In a servo's gear train, this small gear carries a pressed-on wheel, 1.2 mm wide with a 2.4 mm bore, and drives a 33-tooth wheel of module 0.3 on a centre distance of 6.45 mm. It spins at 4,500 rpm on a 1.492 mm steel arbor, itself turning slowly; from the bush flange on which it rests, the driven wheel lies between 3.0 and 4.2 mm up, and another gear's hub rests on its top at 4.45 mm, less 0.05 of play. The ratio is 3.3, the torque at most 19 mN m, the train is greased, and the shop, which makes 2,000 a year, cannot grind bores under 3 mm.

A ratio of 3.3 to 33 teeth means 10 teeth here. I shift them out by 0.4 module against undercut, which puts the root at 2.49 mm.

Hardening would distort a 1.5 mm bore that nobody can grind afterwards. So the gear is turned and hobbed from 42CrMo4 bar that is already heat-treated, and the bore is reamed to run with 0.008 mm of play. The tooth force is only 19 / 1.5 = 13 N.

The wheel's hub seat is ground to 2.412 mm, 0.012 over the bore it enters. It lies just under the tooth roots, so the wheel stops against the ends of the teeth. The press would pinch the arbor, so the bore is opened to 1.6 mm over the first 1.4 mm, past the wheel.

The teeth run from 1.2 to 4.3 mm and cover the driven wheel at both sides. A land 0.1 mm high keeps the upper gear off them.

CAD program (build123d, mm):

```python
"""First pinion. It spins on the arbor of the third pinion, which rests on the land over its teeth. Its bore is relieved where the wheel squeezes the hub."""

import math
from build123d import *

MODULE = 0.3
PRESSURE_ANGLE, SHIFT, TOPPING = 20, 0.4, 0.04  # pinions are shifted out and topped, wheels shifted in
FAST_BACKLASH = 0.012
FAST_TEETH = 10
RUNNING_BORE = 1.5
LEAD_IN = 0.15
PRESS = 0.012
HUB_RELIEF_D, HUB_RELIEF_L, THRUST_LAND = 1.6, 1.4, 0.1
FAST_WHEEL_W = 1.2
FAST_HUB_D = 2.4
FIRST_PINION_W = 3.1
ON_BASE = (Align.CENTER, Align.CENTER, Align.MIN)


def polar(radius, degrees):
    return radius * math.cos(math.radians(degrees)), radius * math.sin(math.radians(degrees))


def level(z):
    return Plane.XY.offset(z)


def turned(*points):
    """Half section of a round piece from (diameter, z) points, ready to revolve about Z."""
    with BuildSketch(Plane.XZ, mode=Mode.PRIVATE) as section:
        with BuildLine():
            Polyline(*[(d / 2, z) for d, z in points], close=True)
        make_face()
    return section.sketch


def seat_section(d, mouth, floor, lead=LEAD_IN):
    """A flat-bottomed seat with a lead-in at its mouth."""
    return turned((0, mouth), (d + 2 * lead, mouth), (d, mouth + math.copysign(lead, floor - mouth)), (d, floor), (0, floor))


def tip_diameter(teeth, shift):
    return MODULE * (teeth + 2 + 2 * shift) - (2 * TOPPING if shift > 0 else 0)


def gear_outline(teeth, shift, backlash):
    """Involute spur gear with a tooth on +X."""
    angle, pitch_r = math.radians(PRESSURE_ANGLE), MODULE * teeth / 2
    base_r, root_r, tip_r = pitch_r * math.cos(angle), pitch_r - MODULE * (1.25 - shift), tip_diameter(teeth, shift) / 2
    thickness = MODULE * (math.pi / 2 + 2 * shift * math.tan(angle)) - backlash

    def flank(r, side):
        roll = math.acos(min(1, base_r / r))
        return polar(r, side * math.degrees(thickness / (2 * pitch_r) + math.tan(angle) - angle - math.tan(roll) + roll))

    radii = (base_r, (base_r + tip_r) / 2, tip_r)
    with BuildSketch(mode=Mode.PRIVATE) as tooth:
        with BuildLine():
            for side in (1, -1):
                Line(flank(root_r - MODULE, side), flank(base_r, side))
                ThreePointArc(*[flank(r, side) for r in radii])
            ThreePointArc(flank(tip_r, 1), (tip_r, 0), flank(tip_r, -1))
            Line(flank(root_r - MODULE, 1), flank(root_r - MODULE, -1))
        make_face()
    with BuildSketch(mode=Mode.PRIVATE) as gear:
        Circle(root_r)
        with PolarLocations(0, teeth):
            add(tooth.sketch)
    return gear.sketch


hub, top = FAST_HUB_D + PRESS, FAST_WHEEL_W + FIRST_PINION_W + THRUST_LAND
with BuildPart() as pinion:
    revolve(turned((0, 0), (hub - LEAD_IN, 0), (hub, LEAD_IN), (hub, top), (0, top)), Axis.Z)
    extrude(level(FAST_WHEEL_W) * gear_outline(FAST_TEETH, SHIFT, FAST_BACKLASH), FIRST_PINION_W)
    revolve(seat_section(RUNNING_BORE, top, 0), Axis.Z, mode=Mode.SUBTRACT)
    Cylinder(HUB_RELIEF_D / 2, HUB_RELIEF_L, align=ON_BASE, mode=Mode.SUBTRACT)

result = pinion.part
```
